This is the hollow link between elbow and forearm joint of a robot arm. Origin: where the elbow axis (z) crosses the forearm axis (x).

- Elbow drive: 90 mm across, enters from below. Seam at z = −11, seat 24 mm deep, screw heads behind it to 86 mm across and 29 mm deep. Ten M4 radial screws, 5.8 mm from the seam, every 30° from 45°.
- Forearm drive: 70 mm across, seam at x = 193, seat 19 mm deep, screw heads behind it to 66 mm across and 24 mm deep. Six M3, 4.8 mm from the seam, at 45, 90, 150, 210, 270 and 315°.
- Each drive has a 3 mm locating pin at 15°, 3 mm from the seam. All these angles run toward y, from x at the elbow drive and from z at the forearm drive.
- Elastic bands, 21 and 17 mm wide and 2 mm thick, cover the screws and stand 1 mm proud of tubes of 100 and 80 mm.
- A snap-on cap gives access to the elbow's electronics. Its joint plane crosses z = 50 and rises 15.5° toward the forearm; its opening is 88 × 82 mm.

Peak moment 157 N m. People touch it. 200 a year; tooling up to €3,000.

Two bores at right angles, joined by a smooth hollow bend, can't be milled from the mouths, and €3,000 buys a pattern and core box but no die. So the link is sand cast in A356, then bored, drilled and painted.

The wall is 4 mm and thickens to 7 at the mouths. Boring an 80 mm tube to 70 leaves 5 mm, so the cutter has 2 mm to clean up. The band's groove takes another 1 mm. Even if the whole 157 N m reached the small mouth, a ring of 78 over 70 mm would see about 10 MPa before its screw holes. Strength doesn't set the wall; casting does.

Behind each seat the bore is relieved to 87 or 67 mm, which clears the screw heads and leaves a ledge narrower than the seat. The rim under the cap is 5.5 mm thick, enough for a groove that takes the cap's catches. A round notch at one side lets the cap go on one way only.

CAD program (build123d, mm):

```python
"""Forearm shell."""

import functools
import math
from types import SimpleNamespace
from build123d import *

SHOULDER = 255  # mounting face to J2
UPPER_ARM = 360  # J2 to J4
FOREARM = 305  # J4 to J6
SEAM_1, SEAM_3, SEAM_5, SEAM_7 = 118, 168, 193, 112  # seams of the in-line joints, from the mounting face, J2, J4 and J6
SEAM_BEND = 11  # the seams of J2, J4 and J6 lie so far off the arm's centre line
MODULE = dict(
    name=("Large", "Small"),
    tube=(100, 80),  # outside of the links at the joint
    band=(21, 17),  # width of the green band
    bore=(90, 70),  # seat of the module in both links
    link_screw=(4, 3),  # radial screws on each side of the seam, under the band; at 3 and 1.3 N m they draw the link onto its seat
    link_screw_z=(5.8, 4.8),
    link_screw_angles=(tuple(range(45, 316, 30)), (45, 90, 150, 210, 270, 315)),  # the wide gap leaves a driver room beside the link's tube
    gear=(25, 17),  # strain wave cup set
    ratio=(160, 100),
    gear_torque=(87, 24),
    pitch_d=(63.5, 43.2),
    spline_z=(9.5, 8),  # seat of the circular spline
    spline_w=(10, 6.5),
    spline_screws=(12, 6),
    spline_screw_l=(25, 20),
    o_ring=(68, 48),
    boss_d=(40, 30),  # output boss of the flexspline
    boss_t=(3, 2),
    boss_bore=(20, 14),
    boss_circle=(30, 22),
    boss_screws=(8, 6),
    boss_screw=(5, 4),  # class 12.9, at 9 and 4.5 N m
    boss_screw_l=(30, 20),
    boss_pin_l=(24, 16),  # a spring pin behind every second screw, through flexspline, bearing and cup
    nose_d=(76, 56),  # gear housing's nose and crossed roller bearing
    nose_bore=(65, 45),
    roller_d=(58, 38),
    outer_t=(12, 6),
    inner_t=(13.5, 10),
    bearing_grip=(8.5, 6),  # the outer ring under its screws' heads
    bearing_screw_l=(16, 12),
    bearing_kn=(14, 5),
    cup_seat=(20, 16),  # output cup
    cup_d=(82, 63),
    cup_floor=(6, 4),  # at the wall, from where it thickens to the hub
    cup_hub=(11.5, 6.5),
    stator_d=(70, 50),  # frameless motor
    stack=(18, 8),
    stack_z=(26, 22),
    rotor_z=(24, 21),
    hub_z=(26, 21.5),  # the rotor's seat on its shaft begins clear of the front bearing
    coil=(4.5, 4),
    gap_d=(51, 35),
    rotor_bore=(40, 26),
    motor_torque=(0.81, 0.25),  # continuous; the large one is rated for the shut link
    motor_amps=(8, 2.4),  # r.m.s. at that torque: the windings give it up to full speed on 48 V
    brake_d=(64, 48),  # its magnet is an unbroken ring round the rear bearing, 16.5 x 4.5 or 8.5 x 6.5 in section, with 30 or 25 mm2 of coil
    brake_bore=(31, 31),
    brake_t=(9.5, 11),
    brake_torque=(1.1, 0.5),
    carrier_angles=((90, 238, 312), (75, 198, 312)),  # the screws of brake and board carrier
    notches=(dict(motor=6, brake=5), dict(motor=6, brake=3)),  # ways of the leads through the housing's rim; the small brake's leaves a wall to the next flute
    rated=(84, 17),  # the motor's torque through the gear, at 65 and 70 % efficiency
    peak=(157, 40),
    speed=(180, 200),
)
SEAM_GAP = 0.3  # each link stops so far short of the seam
BAND_GROOVE, BAND_ROOM = 1, 0.5  # the groove that two links form for the band: its depth, and the room at each side
BAND_STRETCH = 0.02
WEAR_T = 0.15  # the band grips the motor's link, and slips on a PTFE strip round the other
LEAD_IN = 0.5
LINK_SCREW_SUNK = 0.25
CLOCK_PIN = 3
CLOCK_ANGLE = 15
CLOCK_NOTCH = (CLOCK_PIN + 0.04, 5)  # width, and depth from the seam
BOSS_Z = -12.5
WALL = 2
SHIELD_T = 2.5
FLANGE_T = 4
COIL_ROOM = 1
ROTOR_BEARING = (17, 19.9, 26, 5)  # 6803: bore, inner ring, outside, width
LIP_T = 0.8
REAR_WALL = 1.5
REAR_RIM = 5
WAVE_WASHER = (21.4, 25.6, 0.3, 1.4)
ROTOR_OVER = 4
BRAKE_COLLAR = 1.5
BRAKE_PILOT = 1
DISC_HUB = (20.6, 23, 2.8)  # its nose, the sleeve that clears the encoder ring, and its length on the flats
CARRIER_T = 2.5
BOARD_BOSS = (6, 3)
RUNNING_GAP = 0.7
RING_LIP = 0.4
RING_THREAD = 1.8
RING_RUN_OUT = 0.8
RING_PILOT = 1
RING_SEAT = RING_THREAD + RING_RUN_OUT + RING_PILOT
TUBE_END = 0.8  # over the carrier's face
SHAFT_END = TUBE_END - RING_SEAT - RUNNING_GAP - RING_LIP


def module(i):
    m = SimpleNamespace(**{key: both[i] for key, both in MODULE.items()})
    m.seat = m.tube - 2 * BAND_GROOVE  # under the band
    m.band_bore = round(m.seat * (1 - BAND_STRETCH), 1)
    m.spline_d, m.spline_circle = m.bore - 2 * WALL, m.bore - 10
    m.bearing_circle = (m.nose_d + m.nose_bore) / 2
    m.shield_z = m.spline_z + m.spline_w
    m.motor_z = m.shield_z + SHIELD_T
    m.collar_z = m.motor_z + 2
    m.floor_z = BOSS_Z - m.inner_t
    m.front_bearing_z = m.shield_z + LIP_T
    m.coil_d = (m.gap_d + 2.6, m.stator_d - 4)
    m.trough_d = (m.coil_d[0] - 2 * COIL_ROOM, m.coil_d[1] + 2 * COIL_ROOM)
    m.trough_z, m.wall_z = m.stack_z - m.coil - COIL_ROOM, m.stack_z + m.stack + m.coil + COIL_ROOM
    m.rotor_end = m.rotor_z + m.stack + ROTOR_OVER
    m.rear_bearing_z = m.rotor_end + 1.6
    m.washer_z = m.rear_bearing_z + ROTOR_BEARING[3]
    m.rear_z = m.washer_z + WAVE_WASHER[3] + 1
    m.can_d, m.carrier_circle = m.brake_d + 2 * REAR_RIM, m.brake_d + REAR_RIM
    m.pocket_z = m.wall_z + REAR_WALL
    m.brake_z = m.pocket_z + 0.5
    m.brake_top = m.brake_z + m.brake_t
    m.carrier_z = m.brake_top - BRAKE_PILOT
    m.rim_z = m.carrier_z - BRAKE_COLLAR
    m.top_z = m.brake_top + CARRIER_T
    m.board_z = m.top_z + BOARD_BOSS[1]
    m.tube_end, m.shaft_end = m.top_z + TUBE_END, m.top_z + SHAFT_END
    m.disc_z = m.shaft_end - RING_SEAT - 0.4 - DISC_HUB[2]
    m.boss_pin_angles = [(2 * k + 0.5) * 360 / m.boss_screws for k in range(m.boss_screws // 2)]
    m.coil_r = (m.stator_d + m.gap_d) / 4
    return m


LARGE, SMALL = module(0), module(1)
LINKS = {
    "shoulder": dict(barrel=(LARGE, "motor"), tube=(LARGE, "output"), length=SHOULDER - SEAM_1, cap=(48.7, 12, -45, 39, 41, 36), rows=[
        (50, 2, -50, 28, 50, 0, 0), (51, 7, -51, 60, 50, 0, 0), (54, 9, -20, 72, 49, 0.06, 0.1), (58, 8, 18, 70, 45, 0.1, 0.1),
        (64, 3, 54, 52, 39, 0.1, 0.1), (72, -9, 74, 49, 41, 0, 0), (87, -24, 89, 50, 45, 0, 0), (96, -51, 102, 50, 48, 0, 0)]),
    "upper arm": dict(barrel=(LARGE, "output"), tube=(LARGE, "output"), length=SEAM_3, cap=None, rows=[
        (50, 24, -49, 38, 49, 0, 0), (52, 29, -40, 64, 47, 0, 0), (56, 31, -9, 74, 44, 0.06, 0.1), (62, 31, 30, 70, 40, 0.1, 0.1),
        (72, 24, 66, 63, 38, 0.1, 0.1), (95, 7, 93, 59, 41, 0, 0), (112, -18, 111, 56, 46, 0, 0), (125, -46, 129, 51, 49, 0, 0)]),
    "elbow": dict(barrel=(LARGE, "output"), tube=(LARGE, "motor"), length=UPPER_ARM - SEAM_3, cap=None, rows=[
        (50, 24, -49, 40, 49, 0, 0), (52, 29, -37, 68, 49, 0, 0), (56, 31, -6, 81, 49, 0.06, 0.1), (63, 28, 31, 77, 47, 0.1, 0.1),
        (75, 15, 70, 68, 43, 0.1, 0.1), (99, -13, 101, 60, 45, 0, 0), (123, -41, 126, 55, 48, 0, 0), (150, -50, 150, 51, 50, 0, 0)]),
    "forearm": dict(barrel=(LARGE, "motor"), tube=(SMALL, "motor"), length=SEAM_5, cap=(50, 15.5, -46, 42, 41, 36), rows=[
        (50, 3, -50, 28, 50, 0, 0), (51, 7, -51, 61, 50, 0, 0), (54, 10, -19, 76, 48, 0.06, 0.1), (59, 9, 19, 78, 44, 0.1, 0.1),
        (69, 1, 61, 55, 36, 0.1, 0.1), (95, -13, 92, 42, 36, 0, 0), (122, -30, 119, 40, 38, 0, 0), (149, -41, 148, 40, 40, 0, 0)]),
    "wrist": dict(barrel=(SMALL, "motor"), tube=(SMALL, "output"), length=FOREARM - SEAM_5, cap=(36.7, 7, -31.5, 39, 34.5, 31), rows=[
        (40, 2, -38, 21, 40, 0, 0), (41, 6, -35, 51, 40, 0.03, 0), (43, 8, -13, 64, 41, 0.07, 0.1), (47, 8, 15, 61, 39, 0.1, 0.1),
        (51, 5, 40, 42, 35, 0.1, 0.1), (59, -5, 57, 40, 36, 0, 0), (68, -20, 69, 40, 39, 0, 0), (75, -40, 81, 40, 40, 0, 0)]),
    "hand": dict(barrel=(SMALL, "output"), tube=(SMALL, "output"), length=SEAM_7, cap=None, rows=[
        (40, 24, -40, 34, 39, 0, 0), (41, 27, -35, 56, 38, 0.03, 0), (43, 30, -9, 64, 39, 0.08, 0.1), (47, 29, 22, 61, 39, 0.1, 0.1),
        (52, 22, 48, 55, 39, 0.1, 0.1), (60, 2, 62, 48, 40, 0, 0), (65, -22, 72, 43, 40, 0, 0), (71, -41, 83, 40, 40, 0, 0)]),
}
LINK_WALL, MOUTH_WALL, MOUTH_STOCK = 4, 7, 3  # as cast
DECK_T, DECK_FILLET, DECK_LIP, DECK_GROOVE = 5.5, 3, 2, (1, 2.5)  # rim under a cap, and the groove that its catches snap into
CAP_KEY = (6, 1.5)  # a round rib on one lip, and its notch, so that a cap goes on one way only: the notch's diameter and depth
CLEAR = {2: 2.4, 2.5: 2.9, 3: 3.4, 4: 4.5, 5: 5.5, 6: 6.6, 8: 9, 12: 13.5}
SUNK_HEAD = {2.5: (5.6, 1.5), 3: (6.72, 2), 4: (8.96, 2.5)}  # ISO 10642


def outline(corners):
    """The points (r, z) of a turned outline, from its corners (diameter, z) or (diameter, z, chamfer)."""
    points, out = [Vector(c[0] / 2, c[1]) for c in corners], []
    for i, (corner, p) in enumerate(zip(corners, points)):
        ends = [p + (points[k % len(points)] - p).normalized() * corner[2] for k in (i - 1, i + 1)] if len(corner) > 2 else [p]
        out += [(q.X, q.Y) for q in ends]
    return out


def section(corners):
    """The half section of a turned outline, ready to revolve about z."""
    return Face(Wire.make_polygon([(r, 0, z) for r, z in outline(corners)]))


def circle(d, z, angles):
    """Places on a bolt circle; a number of angles is evenly spaced from x."""
    angles = [360 * k / angles for k in range(angles)] if isinstance(angles, int) else angles
    return [Rot(0, 0, a) * Pos(d / 2, 0, z) for a in angles]


def radial(d, z, angles):
    """Places round a cylinder, their z pointing outward."""
    return [place * Rot(0, 90, 0) for place in circle(d, z, angles)]


@functools.cache
def countersunk(d, depth):
    """The room of a countersunk screw whose head's top lies at the origin."""
    head, hole = SUNK_HEAD[d][0], CLEAR[d]
    return Solid.revolve(section([(0, 1), (head + 0.9, 1), (head + 0.9, 0.45), (hole, (hole - head) / 2), (hole, -depth), (0, -depth)]), 360, Axis.Z)


def rounded(points, radii):
    """A face through the points, each corner rounded by its radius."""
    radii = radii if isinstance(radii, (list, tuple)) else [radii] * len(points)
    points, arcs = [Vector(*p) for p in points], []
    for i, (p, r) in enumerate(zip(points, radii)):
        a, b = ((points[k % len(points)] - p).normalized() for k in (i - 1, i + 1))
        half = math.radians(a.get_angle(b)) / 2
        arcs.append((p + a * r / math.tan(half), p + (a + b).normalized() * (r / math.sin(half) - r), p + b * r / math.tan(half)))
    edges = []
    for arc, after, r in zip(arcs, arcs[1:] + arcs[:1], radii):
        edges += ([Edge.make_three_point_arc(*arc)] if r else []) + [Edge.make_line(arc[2], after[0])]
    face = Face(Wire(edges))
    return face if face.normal_at().Z > 0 else -face


def mouths(name):
    """The link's two mouths: module, which half of it goes in, and a frame on the seam whose z points into the link."""
    link = LINKS[name]
    z = -SEAM_BEND if link["barrel"][1] == "motor" else SEAM_BEND
    return (*link["barrel"], Pos(0, 0, z)), (*link["tube"], Pos(link["length"], 0, 0) * Rot(0, -90, 0))


def mouth_sizes(m, half):
    """Band seat, depth of the module's seat, and size and depth of the bore behind it that clears the spline's screws."""
    if half == "motor":
        return m.seat, m.collar_z, m.bore - 3, m.motor_z + FLANGE_T + 4.5
    return m.seat - 2 * WEAR_T, m.cup_seat, 0, 0


def mouth_section(m, half):
    """All that is machined off a mouth: face, band seat, lead-in and bores."""
    seat, deep, clear, end = mouth_sizes(m, half)
    out, step, behind = m.tube + 6, m.band / 2 + BAND_ROOM, [(clear, deep), (clear, end), (0, end)] if clear else [(0, deep)]
    return section([(0, -6), (out, -6), (out, step), (seat, step), (seat, SEAM_GAP), (m.bore, SEAM_GAP, LEAD_IN), (m.bore, deep), *behind])


def link_screw_places(m, half):
    return radial(mouth_sizes(m, half)[0] - 2 * LINK_SCREW_SUNK, m.link_screw_z, m.link_screw_angles)


def clock_notch(m):
    """The room of the notch in a mouth."""
    wide, deep = CLOCK_NOTCH
    return Rot(0, 0, CLOCK_ANGLE) * Solid.make_box(m.tube / 2 - m.bore / 2 + 2, wide, deep, Plane((m.bore / 2 - 1, -wide / 2, 0)))


@functools.cache
def link_rows(name):
    (barrel, _, low), (tube, _, _) = mouths(name)
    r, t, z, x = barrel.tube / 2, tube.tube / 2, low.position.Z, LINKS[name]["length"]
    return [(r, z - MOUTH_STOCK, -r, z - MOUTH_STOCK, r, 0, 0), (r, z + 9, -r, z + 12, r, 0, 0), *LINKS[name]["rows"],
            (x - 14, -t, x - 14, t, t, 0, 0), (x + MOUTH_STOCK, -t, x + MOUTH_STOCK, t, t, 0, 0)]


def skin_point(name, along, round_):
    """A point of the skin: along counts rows, round_ runs from the heel (0) to the throat (pi)."""
    rows = link_rows(name)
    i = min(max(int(along), 0), len(rows) - 2)
    u = along - i
    before = rows[i - 1] if i else [2 * a - b for a, b in zip(rows[0], rows[1])]
    after = rows[i + 2] if i + 2 < len(rows) else [2 * a - b for a, b in zip(rows[-1], rows[-2])]
    weights = ((1 - u) ** 3, 3 * u**3 - 6 * u**2 + 4, -3 * u**3 + 3 * u**2 + 3 * u + 1, u**3)
    tx, tz, hx, hz, wide, egg, full = (sum(w * v for w, v in zip(weights, column)) / 6 for column in zip(before, rows[i], rows[i + 1], after))
    c = math.cos(round_)
    return Vector(tx + (hx - tx) * (1 + c) / 2, wide * math.sin(round_) * (1 + egg * c + full * c * c), tz + (hz - tz) * (1 + c) / 2)


def cast_wall(name, p):
    """The casting's wall at a point of its skin: it thickens gently toward the mouths."""
    near = 0
    for m, half, place in mouths(name):
        q = (place.inverse() * Pos(p)).position
        away = math.hypot(3 * max(math.hypot(q.X, q.Y) - m.tube / 2, 0), q.Z)
        near = max(near, min((mouth_sizes(m, half)[1] + 18 - away) / 18, 1))
    return LINK_WALL + (MOUTH_WALL - LINK_WALL) * near * near * (3 - 2 * near)


@functools.cache
def skin(name, wall=0):
    """The link's outer body, or what lies a wall inside it ("cast": the casting's wall): one half is lofted, and mirrored."""
    def at(along, round_, step=1e-4):
        p = skin_point(name, along, round_)
        out = (skin_point(name, along + step, round_) - skin_point(name, along - step, round_)).cross(
            skin_point(name, along, round_ + step) - skin_point(name, along, round_ - step)).normalized()
        return p - out * (cast_wall(name, p) if wall == "cast" else wall)

    turns, arcs = [math.pi * k / 12 for k in range(13)], []
    for k in range(3 * len(link_rows(name)) - 2):
        ways = [Vector(0, (at(k / 3, t + 0.001).Y - at(k / 3, t - 0.001).Y) * turns[1] / 0.002, 0) for t in (0, math.pi)]
        arcs.append(Edge.make_spline([at(k / 3, t) for t in turns], ways, parameters=list(range(13)), scale=False))
    half = Shell.make_loft([Wire([arc]) for arc in arcs]).face()
    ends = [Face(Wire([arc, arc.mirror(Plane.XZ)])) for arc in (arcs[0], arcs[-1])]
    return Solid(Shell([half, half.mirror(Plane.XZ), *ends])).fix()


def cap_plane(name):
    high, slope = LINKS[name]["cap"][:2]
    return Plane(Pos(0, 0, high) * Rot(0, -slope, 0))


def cap_opening(name, grow=0.0, z=0.0):
    """The opening under a cap, in the cap's joint face."""
    x0, x1, wide, corner = LINKS[name]["cap"][2:]
    x0, x1, wide = x0 - grow, x1 + grow, wide + grow
    return cap_plane(name).offset(z) * rounded([(x0, -wide), (x1, -wide), (x1, wide), (x0, wide)], corner + grow)


def cap_key(name):
    """The axis of the key on one side of a cap's opening, in the joint face."""
    x0, x1, wide, _ = LINKS[name]["cap"][2:]
    return cap_plane(name).location * Pos((x0 + x1) / 2, wide + CAP_KEY[1] - CAP_KEY[0] / 2)


def link_blank(name):
    """The link's skin and its cored room, up to the cap's joint face."""
    if not LINKS[name]["cap"]:
        return skin(name), skin(name, "cast")
    plane, under = cap_plane(name), cap_plane(name).offset(-DECK_T)
    room = skin(name, "cast").split(under, Keep.BOTTOM).solid()
    return skin(name).split(plane, Keep.BOTTOM), room.fillet(DECK_FILLET, room.faces().filter_by(GeomType.PLANE).sort_by_distance(under.origin)[0].edges())


def make_link(name):
    outside, room = link_blank(name)
    with BuildPart() as link:
        add(outside)
        add(room, mode=Mode.SUBTRACT)
        for m, half, place in mouths(name):
            revolve(place * mouth_section(m, half), Axis(place.position, Plane(place).z_dir), mode=Mode.SUBTRACT)
            with Locations(*[place * hole for hole in link_screw_places(m, half)]):
                add(countersunk(m.link_screw, 6), mode=Mode.SUBTRACT)
            add(place * clock_notch(m), mode=Mode.SUBTRACT)
        if LINKS[name]["cap"]:
            down = -cap_plane(name).z_dir
            extrude(cap_opening(name, 0, 1), amount=DECK_T + 1.5, dir=down, mode=Mode.SUBTRACT)
            extrude(cap_opening(name, DECK_GROOVE[0], -DECK_LIP), amount=DECK_GROOVE[1], dir=down, mode=Mode.SUBTRACT)
            with Locations(cap_key(name)):
                Cylinder(CAP_KEY[0] / 2, 2 * DECK_T + 1, mode=Mode.SUBTRACT)
    return link.part


shoulder_shell, upper_arm_shell, elbow_shell, forearm_shell, wrist_shell, hand_shell = (make_link(name) for name in LINKS)

result = forearm_shell
```
